Energy chains carry the cables of a gantry from frame to frame. Each end bracket needs a firm place to be screwed to, and one design should serve seven places, 35 pieces a year.

The brackets are 50 mm long and 40 to 50 mm wide. Two M5 screws, 30 mm apart along the chain, pass through each bracket and reach 8 to 11 mm beyond it. The screws lie on the chain's middle line.

Some anchors lie flat on a steel surface; there the screws reach only 8 mm beyond the bracket. Others stand out from a steel wall, which runs alongside the chain or across its end; either way the bracket's middle must be 30 mm from the wall. Chain and cables pull with 100 N at most.

One shape has to work lying down and standing out, so I use a plain square, 60 x 60 x 10 mm, laser-cut from S235. It is welded on either by its face or by one edge. With the holes on the centre line, any edge puts the bracket's middle 30 mm from the wall, which leaves 5 mm between the wall and the largest bracket.

The load hardly matters: 100 N at 30 mm is 3 N m, and on 60 x 10²/6 = 1,000 mm³ that is 3 MPa. The 10 mm thickness is there for the thread, two diameters of M5. Both holes are tapped right through, so the longest screws can stand out by 1 mm instead of bottoming.

The part in FreeCAD (millimetres):

```python
"""Chain anchor."""

import FreeCAD as App
import Part
from FreeCAD import Vector

SIDES = (-1, 1)  # left, right
CHAIN_END_HOLES = 30
ANCHOR = (60, 60, 10)

anchor = Part.makeBox(*ANCHOR, Vector(-ANCHOR[0] / 2, -ANCHOR[1] / 2, -ANCHOR[2]))
for side in SIDES:
    anchor = anchor.cut(Part.makeCylinder(5 / 2, ANCHOR[2], Vector(side * CHAIN_END_HOLES / 2, 0, -ANCHOR[2])))

result = anchor
Part.show(result)
```
